The screw cap of a 40-litre spray tank lets air in through three 3 mm holes, 14 mm from its centre, as the pumps draw up to 20 L/min. Design the hood that keeps rain and washing water off those holes while air still gets under it. The cap's top is flat and has a 3.9 mm hole at its centre, which can be reached from below. Four ribs, 2.4 mm thick and 4.5 mm high, stand on the cap from a radius of 36 mm outward. Pesticide splashes, sun and gloved hands are the hazards, and there is no load beyond handling. Production is 30,000 a year.

Polypropylene resists the chemicals and moulds cheaply. It must be a black, UV-stabilised grade, since the plain one turns brittle in the sun. The hood is a shallow cup with eight flutes, 77 mm across their crests, so its rim reaches 2.5 mm over the cap's ribs.

A central post of about 8 mm stands on the cap and holds the rim 1 mm above it. Around the rim that gap gives roughly 220 mm² for air, against 21 mm² in the three holes, so the hood never throttles the tank. Rain can't fall on the holes. But the holes lie flush in the flat cap, so water that lies on it or is hosed along it comes in through the 1 mm gap and runs straight into them. The hood can't stop that alone, so the cap's designer is asked for a collar 5 mm high and 6 mm across round each hole. The hood has almost 16 mm of room under its roof, which leaves almost 11 mm for air above the collars. Until the cap has them, the hood doesn't keep washing water off the holes.

A 3.5 mm tapping screw comes up through the cap into a 16 mm deep pilot hole in the post. With the screw inside the tank, the hood's top stays closed. But the screw's clamp alone wouldn't keep the hood from turning: 300 N with a friction of 0.3, 3 mm from the axis, holds about 0.3 N m. A gloved hand that takes the flutes to open the cap gives several times that, and would work the hood loose. So the rim has a notch 3 mm wide and 4 mm high over each of the cap's four ribs. With 0.3 mm of play on either side of a rib, the hood turns about half a degree either way, and then takes the cap with it.

The skirt is 2.2 to 2.5 mm thick and the roof 2.2 mm. The walls have 3° of draft, and the mould parts at the rim.

CAD program (CadQuery, mm):

```python
"""Vent knob. A fluted hood over the cap's air holes, screwed on from inside and keyed to the cap's four ribs. z runs up from the underside of the cap's 2.5 mm top wall, so the post stands on z = 2.5."""

import math
import cadquery as cq

MOULD_DRAFT = 1
PILOT_D = 2.8
CAP_WALL = 2.5
KNOB_D = 74
KNOB_H = 18
NOTCH_W, NOTCH_H = 3, 4  # the cap's ribs are 2.4 thick and reach 3.5 above the rim


def tan(degrees):
    return math.tan(math.radians(degrees))


def polar(r, count, start=0):
    return [(r * math.cos(a := math.radians(start + 360 * k / count)), r * math.sin(a)) for k in range(count)]


def rod(at, way, d, length, draft):
    """A cone that narrows along its way."""
    return cq.Workplane(obj=cq.Solid.makeCone(d / 2, d / 2 - length * tan(draft), length, cq.Vector(*at), cq.Vector(*way)))


def level(z):
    return cq.Workplane("XY", origin=(0, 0, z))


def pilot(at, way, depth, d=PILOT_D):
    """A cored hole for a tapping screw."""
    return rod(at, way, d + 0.1, depth, 0.55)


def flutes(r):
    return [p for a, b in zip(polar(r + 1.5, 8), polar(r - 3, 8, 22.5)) for p in (a, b)]


hood = level(CAP_WALL + 1).polyline(flutes(KNOB_D / 2)).close().extrude(KNOB_H - 1, taper=3)
hollow = level(CAP_WALL + 1).polyline(flutes(KNOB_D / 2 - CAP_WALL)).close().extrude(KNOB_H - 3.2, taper=3)

# a notch over each of the cap's ribs, under every second crest
notches = (
    level(CAP_WALL + 1)
    .polarArray(KNOB_D / 2 - 1, 0, 360, 4)
    .rect(8, NOTCH_W)
    .extrude(NOTCH_H, taper=MOULD_DRAFT)
)

knob = (
    hood.cut(hollow)
    .union(rod((0, 0, CAP_WALL), (0, 0, 1), 8, KNOB_H - 1, -MOULD_DRAFT))
    .cut(pilot((0, 0, CAP_WALL), (0, 0, 1), KNOB_H - 2))
    .cut(notches)
)

result = knob
```
